Inside a cable gland, this seal must pass a 32 mm cable freely when open, and grip and seal any sheath down to 22 mm when closed. It stands on a flat ring, 33.6 to 37.9 mm across, where it must also seal against 2 m of water. Measured up from that seat, a 41 mm bore surrounds it; from 3.5 mm the bore is split into nylon fingers that end at 20 mm. A cap's ramp bears on the finger tips and bends them in, to about 30 mm across inside at a height of 16 mm. The cable may pull with 90 N. Oil mist and -20 to 80 °C are normal, the seal must lift out upward for renewal, and 200,000 are needed a year.

NBR stands the oil, and 70 Shore A is soft enough to follow the fingers. A plain ring does the whole job and can go in either way up.

The outside is 40.9 mm, snug in the 41 mm bore. The 32.5 mm bore still passes a 32 mm cable if it is moulded 0.4 mm small. That leaves a 4.2 mm wall with a section of 484 mm². Rubber keeps its volume, so inside 30 mm it closes to √(30² − 616) = 17 mm, or a little more as some flows lengthwise. A 22 mm sheath is therefore gripped.

The height is 19.5 mm, which keeps the top 0.5 mm below the finger tips and out of the ramp's way. It is compression moulded. The mould parts at the ends, whose edges are rounded to 0.5 mm, so no flash lies on the bore or the end faces.

The part in build123d (millimetres):

```python
"""Sleeve."""

from build123d import *

SLEEVE_D, SLEEVE_BORE_D, SLEEVE_H, SLEEVE_R = 40.9, 32.5, 19.5, 0.5  # it ends under the finger tips

with BuildPart() as sleeve:
    with BuildSketch():
        Circle(SLEEVE_D / 2)
        Circle(SLEEVE_BORE_D / 2, mode=Mode.SUBTRACT)
    extrude(amount=SLEEVE_H)
    fillet(sleeve.edges().filter_by(GeomType.CIRCLE), SLEEVE_R)

result = sleeve.part
```
